Behind a 4 mm surgical arm, push and twist have to get from a flexible torque shaft to the arm's base without loading the cable sheaths. This part makes that link.

Positions are from the arm's first joint, x toward the tail:
- A steel stop, 4.8 × 2.4 mm with round ends, lies bare in the base's 3.9 mm bore from x = 4.7 to 6.9; its ends stand in 2.8 mm high slots through the base's sides. A 0.18 mm sleeve must still fit round it.
- Two 2.4 mm steel tubes follow to x = 10.3, side by side, axes 1.2 mm either side of centre.
- A bundle of sheaths, 2 mm across, leaves each tube. Behind x = 14 the sheaths regroup to 3.3 mm overall.
- The torque shaft, 4.6 mm outside, begins at x = 18.
- Rinsing water arrives through the shaft and must get back out along the sheaths.

Everything passes a 5.5 mm channel. The arm's tip, 43 mm ahead of the datum, may be pushed sideways with 0.5 N. Washed and steamed; 40 a year.

The tubes nearly fill the channel's width, so the way forward is underneath them. I turn a collar with a long keel in one piece from cold-worked 316, which welds well to the stop and tubes, and mill the keel to shape.

The keel is the lower part of a 3.2 mm round, which enters the base's bore with the sleeve round it. It is grooved to fit both tubes, and runs from x = 4.7 to 13. Under the stop it is 0.4 mm thick.

The collar is 5.3 mm across, with a small lead at its front edge. Its 1.2 mm front wall has two 2.1 mm holes in which the bundles are soldered. Behind lies a 4.2 mm chamber where the sheaths regroup and the water turns back. The shaft sits 2.5 mm deep in a 4.6 mm socket, against a shoulder that takes the push.

Between tubes and collar the keel stands alone. There the tip load gives 0.5 × 56 = 28 N·mm, about 270 MPa if the soldered bundles and the channel don't help. That is about a third over the 205 MPa that annealed 316 is sure to bear, so a keel of annealed bar could stay bent. The bar must be cold-worked, with a yield of at least 500 MPa. The welds soften it only beside the tubes, close to the keel's neutral axis for this load. A proof load still has to confirm it.

CAD program (build123d, mm):

```python
"""Tail collar. The torque shaft is welded into its socket and the bundles are soldered into its wall; its keel is welded along the stop and both tubes."""

from build123d import *

TUBE_D = 2.4
STOP_START = 3.8
STOP_END = 6.9
STOP_FLANGE = 0.9
STOP_SOCKET_D = 2.1
COLLAR_D, COLLAR_START, COLLAR_WALL, COLLAR_BORE, COLLAR_END, COLLAR_LEAD = 5.3, 13, 1.2, 4.2, 20.5, 0.15
KEEL_START, KEEL_D, KEEL_RIB = STOP_START + STOP_FLANGE, 3.2, -0.6
JACKET_D = 4.6
JACKET_START = 18


def discs(x, diameter, centres=((0, 0),)):
    """Circles across the arm."""
    with BuildSketch(Plane.YZ.offset(x)) as sketch:
        with Locations(*centres):
            Circle(diameter / 2)
    return sketch.sketch


bundles = [(TUBE_D / 2, 0), (-TUBE_D / 2, 0)]
with BuildPart() as part:
    extrude(discs(KEEL_START, KEEL_D), COLLAR_START - KEEL_START)
    for start, top in ((COLLAR_START, KEEL_RIB), (STOP_END, -TUBE_D / 2)):
        with Locations((start, 0, top)):
            Box(start, KEEL_D, KEEL_D, align=(Align.MAX, Align.CENTER, Align.MIN), mode=Mode.SUBTRACT)
    extrude(discs(STOP_END, TUBE_D, bundles), COLLAR_START, mode=Mode.SUBTRACT)
    extrude(discs(COLLAR_START, COLLAR_D), COLLAR_END - COLLAR_START)
    chamfer(part.edges().filter_by(GeomType.CIRCLE).group_by(SortBy.RADIUS)[-1].sort_by(Axis.X)[0], COLLAR_LEAD)
    extrude(discs(COLLAR_START + COLLAR_WALL, COLLAR_BORE), COLLAR_END, mode=Mode.SUBTRACT)
    extrude(discs(JACKET_START, JACKET_D), COLLAR_END, mode=Mode.SUBTRACT)
    extrude(discs(COLLAR_START, STOP_SOCKET_D, bundles), COLLAR_END, mode=Mode.SUBTRACT)

result = part.part
```
